Background: a toy hammer has a small rubber-tyred wheel as its head. The wheel does not roll; the edge of its flat side strikes the table. This part carries the tyre and sits on the hammer's axle.

Datum: the wheel's centre, with its axis along the axle.
- The axle is a plastic cross, 4.8 mm over the tips with 1.85 mm blades. It enters from above and ends 6.9 mm below the centre.
- The tyre is 14 mm wide. A bead at each end is 2.2 mm wide and 16.5 mm in bore. Between the beads it is hollow to 24 mm.
- The tyre is stretched on by hand and must not come off.
- Each blow brings up to 8 mJ along the axle, about 20 times a minute. The part must not creep along the axle, yet a child can pull it off.
- 100,000 a year are needed.

The blow runs along the axle, so grip matters more than strength. I mould the hub in ABS, parted on its middle plane, with the gate on the rim where the tyre hides the mark.

The cross hole has a land 1.6 mm long in the middle, 4.71 mm over the tips, which squeezes the 4.8 mm axle. About 25 N of hold is expected. If the tyre gives 1 mm, an 8 mJ blow averages 8 N. The hole fits closely over 5.6 mm and opens toward both faces, so the axle finds its way in.

The tyre's beads sit on 17 mm seats, stretched 3%. Between them a drum of up to 18.6 mm stands 0.7 mm or more proud and keeps the beads in place.

Solid plastic 14 mm thick would sink, so each side is hollowed into six pockets. They leave a 1.6 mm web, six spokes, a 7.2 mm boss and a wall of 1.1 mm under the beads. Both sides are alike, so either can face the table.

The model, in build123d:

```python
"""Hub."""

from build123d import *

PITCH = 8
AXLE_D = 4.8
CROSS_D, CROSS_SLOT = 4.85, 1.9
GRIP, GRIP_LAND = 0.09, 0.8  # a raised land in each cross hole holds the axle with about 25 N
DRAFT = 1
TYRE_W = 14
BEAD_W = 2.2
HUB_D, HUB_RIM, HUB_WALL, HUB_WEB, HUB_BOSS, HUB_DISH, HUB_GRIP = 17, 18.6, 1.1, 1.6, 7.2, 1.5, 5.6
SPOKES, SPOKE_W, SPOKE_GAP = 6, 1, 0.8


def outline(points, plane=Plane.XY):
    """A face through corner points, which looks along the plane's normal."""
    turn = sum(a[0] * b[1] - a[1] * b[0] for a, b in zip(points, points[1:] + points[:1]))
    with BuildSketch(plane) as face:
        Polygon(*(points if turn > 0 else points[::-1]), align=None)
    return face.sketch


def cross(across=CROSS_D, blade=CROSS_SLOT, plane=Plane.XY):
    """The section of a cross hole, or of a cross axle."""
    with BuildSketch(plane) as section:
        Rectangle(2 * across, blade)
        Rectangle(blade, 2 * across)
        Circle(across / 2, mode=Mode.INTERSECT)
    return section.sketch


def cross_bore(land=GRIP_LAND, far=PITCH):
    """Half a cross hole, up from z = 0: a land that grips the axle's tips, then a sliding fit."""
    with BuildPart() as bore:
        extrude(cross(AXLE_D - GRIP), land)
        extrude(cross(plane=Plane.XY.offset(land)), far - land)
    return bore.part


def cross_holes(places, land=GRIP_LAND):
    """Cross holes along the z of each place, with the land in the middle."""
    half = cross_bore(land / 2)
    with Locations(*places):
        add([half, half.mirror(Plane.XY)], mode=Mode.SUBTRACT)


top, seat, lean = TYRE_W / 2, TYRE_W / 2 - BEAD_W, 0.1
with BuildPart() as part:
    revolve(outline([(0, 0), (HUB_RIM / 2, 0), (HUB_RIM / 2 - lean, seat), (HUB_D / 2, seat), (HUB_D / 2, top), (0, top)], Plane.XZ), Axis.Z)
    with BuildSketch(Plane.XY.offset(top)) as windows:
        Circle(HUB_D / 2 - HUB_WALL)
        Circle(HUB_BOSS / 2, mode=Mode.SUBTRACT)
        with PolarLocations(HUB_D / 4, SPOKES):
            with Locations((0, (SPOKE_GAP + SPOKE_W) / 2), (0, -(SPOKE_GAP + SPOKE_W) / 2)):
                Rectangle(HUB_D / 2, SPOKE_W, mode=Mode.SUBTRACT)
    extrude(amount=-HUB_DISH, mode=Mode.SUBTRACT)
    for window in windows.sketch.faces().sort_by(SortBy.AREA)[-SPOKES:]:
        extrude(-window.moved(Pos(0, 0, -HUB_DISH)), top - HUB_DISH - HUB_WEB / 2, taper=DRAFT, mode=Mode.SUBTRACT)
    cross_holes([(0, 0)], HUB_WEB)
    extrude(-cross(CROSS_D + 0.3, CROSS_SLOT + 0.3, Plane.XY.offset(top)).face(), top - HUB_GRIP / 2, taper=DRAFT, mode=Mode.SUBTRACT)  # lead-in
    mirror(about=Plane.XY)

result = part.part
```
